Last piece of a welding arm: the tool bolts to it, and the operator finds a teach button and a small socket on its side.

Needs, measured from the wrist end:
- Wrist flange 56.92 mm across and 7 mm deep, with ten radial M2.5 countersunk screws at mid-depth and, at the same depth and midway between two of them, a 3 mm key pin that stands 2.5 mm proud. A 7 mm wide rubber band covers them, seated on 63.5 mm. Seen from the wrist, the operator's side is a quarter turn clockwise from the key pin, and the tool's pin hole a quarter turn anticlockwise.
- Tool face to ISO 9409-1-50-4-M6: four M6 on 50 mm, 31.5 mm H7 recess, 6 mm H7 pin hole, 63 mm outside.
- M10 × 1 button and M8 × 1 socket, both 7 mm long in the thread, about 90° apart and facing the operator's side.
- Room inside for a fuse holder of 16 × 9 × 6 mm and its leads.
- Keep it short: its length adds to the wrist's lever. 45 mm at most.
- Load: 5 kg centred up to 175 mm from the face's middle; 34 N m peak about the axis.
- Fume and spatter. 300 a year.

The ISO face and the wrist socket share one axis, so I turn both from 6061-T6 bar, mill and drill the rest, then tumble and paint it. The tool face with its 63 mm rim and recess, the wrist socket and all holes are masked: a coat of some 0.05 mm would fill the socket's 0.04 mm of play a side and spoil the H7 fits.

It is 36 mm long. The socket takes the first 7 mm. Behind it a room of 50 mm bore runs to 22 mm, for fuse and leads. That leaves 14 mm of metal under the tool face, so the M6 holes stay blind with 9 mm of depth, and 8 mm remains behind the 6 mm deep recess.

Both ports sit 15 mm from the wrist end on small spot faces, where the wall is 6 mm, and open into the room. The body is 67 mm across there and steps to 63 for the last 3 mm, as the standard asks. A fine groove runs round it below the ports.

At the 34 N m peak each of the ten M2.5 screws sees 34 / (10 × 0.0285) = 119 N in shear, which is light.

The part in build123d (millimetres):

```python
"""Tool flange. The wrist end is at z = 0 and the tool face at z = -36; the operator's side faces -y.

The tables of sizes serve the arm's joints too; this part uses only a few of SMALL's.
"""

import functools
import math
from collections import namedtuple
from types import SimpleNamespace as Sizes
from build123d import *

SOCKET_PLAY = 0.08  # off the spigot that joins two links
SPIGOT_RELIEF = 0.3  # a link's spigot ends so far short of its socket's floor, and seats on its shoulder alone
LEAD_IN = 0.5
HEAD_SUNK = 0.25  # countersunk heads lie so far under their face
Thread = namedtuple("Thread", "pitch clear head counterbore sunk_head key")
METRIC = {2.5: Thread(0.45, 2.9, 4.5, 5, 5.6, 2), 3: Thread(0.5, 3.4, 5.5, 6, 6.72, 2.5), 4: Thread(0.7, 4.5, 7, 8, 8.96, 3),
          5: Thread(0.8, 5.5, 8.5, 10, 11.2, 4), 6: Thread(1, 6.6, 10, 11, 13.44, 5), 8: Thread(1.25, 9, 13, 14, 17.92, 6)}
LARGE = Sizes(name="Large", d=120, wall=4.5, top=140, cap_edge=6, rim=(134, 104), neck_z=72, neck_out=73, neck_room=100,
              band=11, socket=108, radial=(4, 12, 10), flange_pcd=60, flange_screw=(5, 12, 10), pin=(4, 10),
              reducer=25, recess=112, case_pcd=102, case_screw=(4, 16, 12), case_flange=7, ring_d=92, output_d=72, pilot=90, seat_z=15, spline_end=43, teeth=12,
              plate=5, seal=(32, 4), bearing=("6805", 25, 37, 7), stator=85, stack=18, winding=6, rotor=54, rotor_bore=30, lead=2, lead_r=38.5, rear_wall=9, nest=0,
              clip=(1.2, 22), tube=16, tube_bore=13, brake=(70, 15), brake_pcd=60, brake_screw=(3, 30, 3), encoder=48,
              post_r=48, post=(3, 28, 10), pad=2, cap_screw=(3, 14, 3), board=104, board_hole=18, power_d=3.6, motor_y=36, plug_x=31,
              gear_nm=(140, 204), motor_nm=1.6, amps=16, brake_nm=1.6, brake_w=10, grams=(470, 490, 600, 45, 230, 640, 210, 330))
MIDDLE = Sizes(name="Middle", d=90, wall=4, top=105, cap_edge=5, rim=(99, 81), neck_z=53, neck_out=57, neck_room=72,
               band=9, socket=80, radial=(3, 10, 10), flange_pcd=46, flange_screw=(4, 10, 10), pin=(3, 8),
               reducer=20, recess=84, case_pcd=77, case_screw=(3, 12, 12), case_flange=6, ring_d=70, output_d=55, pilot=70, seat_z=11, spline_end=31, teeth=9,
               plate=4, seal=(26, 3), bearing=("6804", 20, 32, 7), stator=66, stack=16, winding=4, rotor=44, rotor_bore=24, lead=1.6, lead_r=29.5, rear_wall=9, nest=4,
               clip=(1.2, 17), tube=12, tube_bore=10, brake=(54, 11), brake_pcd=46, brake_screw=(3, 22, 3), encoder=37,
               post_r=35, post=(3, 22, 8), pad=2, cap_screw=(3, 8, 3), board=78, board_hole=16, power_d=3, motor_y=26, plug_x=20,
               gear_nm=(64, 107), motor_nm=0.8, amps=10, brake_nm=0.9, brake_w=7, grams=(210, 220, 250, 25, 110, 285, 130, 150))
SMALL = Sizes(name="Small", d=68, wall=3.5, top=93, cap_edge=4, rim=(84, 68), neck_z=44, neck_out=45, neck_room=51,
              band=7, socket=57, radial=(2.5, 8, 10), flange_pcd=30, flange_screw=(3, 8, 8), pin=(3, 8),
              reducer=14, recess=63, case_pcd=57, case_screw=(3, 10, 8), case_flange=5, ring_d=50, output_d=38, pilot=51, seat_z=9, spline_end=26, teeth=7,
              plate=3, seal=(21, 3), bearing=("6802", 15, 24, 5), stator=48, stack=12, winding=3, rotor=28, rotor_bore=18, lead=1.4, lead_r=21, rear_wall=7, nest=0,
              clip=(1, 12.4), tube=8, tube_bore=6.5, brake=(40, 9), brake_pcd=34, brake_screw=(2.5, 20, 3), encoder=27,
              post_r=26, post=(2.5, 20, 8), pad=3, cap_screw=(2.5, 8, 3), board=59, board_hole=11, power_d=2.2, motor_y=20, plug_x=15.5,
              gear_nm=(14, 36), motor_nm=0.25, amps=3.5, brake_nm=0.32, brake_w=5, grams=(100, 85, 120, 12, 40, 140, 35, 70))
RATIO = 100
GEAR_EFFICIENCY = 0.75
TORQUE_PER_AMP = 0.13  # N m; 41 V of the 48 at 3000 rpm
BOARD_T = 1.6
NOSE_FLAT = 0.45  # drives the wave generator
RING_LIP = 0.8  # each code ring stops with a lip on the end face of its shaft
KEY = Sizes(proud=2.5, play=0.04)  # a radial dowel in each spigot enters a slot in its socket, under the band
LEAD_HOLE = 7  # passes the motor's plug end first
for s in (LARGE, MIDDLE, SMALL):
    s.r = s.d / 2
    s.neck_r = s.r - 1
    s.groove_r = s.neck_r - 1.25  # under the band
    s.spigot_r = (s.socket - SOCKET_PLAY) / 2
    s.spigot_l = s.band - SPIGOT_RELIEF
    s.shaft, s.bearing_d, s.bearing_w = s.bearing[1:]
    s.shaft_end = s.shaft - 1
    s.shaft_flat = s.shaft_end / 2 - 0.7
    s.nose = s.shaft - 2  # carries the wave generator
    s.nose_flat = s.nose / 2 - NOSE_FLAT
    s.journal = s.shaft - 3  # runs in the inner seal
    s.shaft_bore = s.tube + 2
    s.cup = s.reducer * 2.54
    s.generator_z = s.spline_end - 1 - s.teeth
    s.clip_z = s.generator_z - s.clip[0]
    s.journal_z = (s.seat_z + 1.5, s.clip_z - 1.3)
    s.inner_seal = (s.journal + 6, s.seal[1])
    s.front_bearing_z = s.spline_end + s.seal[1] + 1
    s.stack_z = s.front_bearing_z + s.bearing_w + s.winding // 3
    s.winding_end = s.stack_z + s.stack + s.winding
    s.wall_z = s.winding_end + 1 - s.nest
    s.brake_z = s.wall_z + s.rear_wall
    s.encoder_z = s.brake_z + s.brake[1] + 0.5
    s.reader_z = s.encoder_z + 4.5
    s.tail_z = s.encoder_z + 1.6 - RING_LIP
    s.board_z = s.brake_z + s.post[1]
    s.retainer_z = s.board_z + BOARD_T + s.post[2]
    s.rated = min(s.gear_nm[0], round(s.motor_nm * RATIO * GEAR_EFFICIENCY))
    s.peak = min(s.gear_nm[1], round(s.amps * TORQUE_PER_AMP * RATIO * GEAR_EFFICIENCY))
    s.o_ring = s.pilot - 4
    s.chamber = s.d - 2 * s.wall
    s.rim_slope = math.degrees(math.atan2(s.rim[0] - s.rim[1], s.d))
    s.lead_hole_r = s.stator / 2 - 1.7 - LEAD_HOLE / 2
    s.board_flat = s.board / 2 - 2  # the motor's leads come up past it
    s.tie_x = -s.board_hole / 2 - 5
TOOL_L = 36
TOOL_FACE = Sizes(d=63, pcd=50, thread=6, recess=31.5, pin=6, t=10)  # ISO 9409-1-50-4-M6
TOOL_ROOM = 50
TOOL_GROOVE = (66, -26, -24.5)  # round the flange, under its ports: diameter, from, to
TOOL_PORT_Z = -14
TOOL_PORTS = {"Teach button": (44, 10), "Tool socket": (-46, 8)}  # angle from the front, thread
TOOL_PORT_FACE = 31
UP = (Align.CENTER, Align.CENTER, Align.MIN)
Arc = namedtuple("Arc", "r z radius")  # reached along an arc; a positive radius turns left


def eased(points):
    """Corners given as (r, z, c) become chamfers of c."""
    out = []
    for k, p in enumerate(points):
        if len(p) == 3 and not isinstance(p, Arc):
            for q in (points[k - 1], points[(k + 1) % len(points)]):
                run = math.dist(p[:2], q[:2])
                out.append((p[0] + (q[0] - p[0]) * p[2] / run, p[1] + (q[1] - p[1]) * p[2] / run))
        else:
            out.append(p)
    return out


def half_section(points):
    """The sketch that is revolved about z."""
    points = eased(points)
    with BuildSketch(Plane.XZ) as sketch:
        with BuildLine():
            for a, b in zip(points, points[1:] + points[:1]):
                if isinstance(b, Arc):
                    RadiusArc(a[:2], b[:2], -b.radius)
                else:
                    Line(a[:2], b[:2])
        make_face()
    return sketch.sketch


def turned(points):
    with BuildPart() as part:
        revolve(half_section(points), Axis.Z)
    return part.part


def ring(outer, inner, z0, z1, edge=0):
    corner = (edge,) if edge else ()
    return turned([(inner / 2, z0), (outer / 2, z0, *corner), (outer / 2, z1, *corner), (inner / 2, z1)])


def angles(count, start=0):
    return [start + k * 360 / count for k in range(count)]


def polar(radius, angle):
    return radius * math.cos(math.radians(angle)), radius * math.sin(math.radians(angle))


def circle_of(pcd, count, start=0):
    return [polar(pcd / 2, a) for a in angles(count, start)]


def radial(angle, radius, z):
    """On a cylinder, with z pointing outward."""
    return Rot(0, 0, angle) * Pos(radius, 0, z) * Rot(0, 90, 0)


def at_height(points, z):
    return [(x, y, z) for x, y in points]


def radial_places(s, radius):
    """The radial screws under a band, in the frame of the socket's mouth."""
    return [radial(a, radius, -s.band / 2) for a in angles(s.radial[2], 180 / s.radial[2])]


def key_slot_size(s):
    """Width and depth."""
    return s.pin[0] + KEY.play, (s.band + s.pin[0]) / 2 + 0.3


@functools.cache
def socket_holes(name):
    """Countersunk holes round a socket, and the slot for the key pin."""
    s = SIZES[name]
    m, (wide, deep) = METRIC[s.radial[0]], key_slot_size(s)
    mouth = m.sunk_head / 2 + HEAD_SUNK
    hole = turned([(0, 1), (mouth, 1), (mouth, 0), (m.clear / 2, m.clear / 2 - mouth), (m.clear / 2, -6), (0, -6)])
    slot = Solid.make_box(s.groove_r - s.socket / 2 + 2, wide, deep + 1, Plane((s.socket / 2 - 1, -wide / 2, -deep)))
    return Compound([slot, *[place * Rot(0, 0, 40) * hole for place in radial_places(s, s.groove_r)]])


def socket_section(s, room):
    """From the band's shoulder over the mouth to the socket's floor."""
    return [(s.groove_r, -s.band), (s.groove_r, 0), (s.socket / 2, 0, LEAD_IN), (s.socket / 2, -s.band), (room / 2, -s.band)]


SIZES = {s.name: s for s in (LARGE, MIDDLE, SMALL)}


def tool_flange_section():
    s, f, floor = SMALL, TOOL_FACE, TOOL_FACE.t - TOOL_L
    return [(0, 6 - TOOL_L), (f.recess / 2, 6 - TOOL_L), (f.recess / 2, -TOOL_L, LEAD_IN), (f.d / 2, -TOOL_L, LEAD_IN), (f.d / 2, 3 - TOOL_L), (s.r - 0.5, 3 - TOOL_L, LEAD_IN),
            (s.r - 0.5, -s.band), *socket_section(s, TOOL_ROOM), (TOOL_ROOM / 2, floor + 4), (0, floor + 4)]


def tool_port(name):
    return radial(TOOL_PORTS[name][0] - 90, TOOL_PORT_FACE, TOOL_PORT_Z - 1)


f = TOOL_FACE
with BuildPart() as flange:
    revolve(half_section(tool_flange_section()), Axis.Z)
    add(ring(SMALL.d, *TOOL_GROOVE), mode=Mode.SUBTRACT)
    with Locations(*at_height(circle_of(f.pcd, 4, 45), -TOOL_L)):
        Cylinder(f.thread / 2, f.t - 1, align=UP, mode=Mode.SUBTRACT)
    with Locations((0, f.pcd / 2, -TOOL_L)):
        Cylinder(f.pin / 2, 7, align=UP, mode=Mode.SUBTRACT)
    for name, (_, thread) in TOOL_PORTS.items():
        with Locations(tool_port(name)):
            Cylinder(thread / 2 + 1.5, 4, align=UP, mode=Mode.SUBTRACT)
            Hole(thread / 2, 9)
    add(socket_holes(SMALL.name), mode=Mode.SUBTRACT)

result = flange.part
```
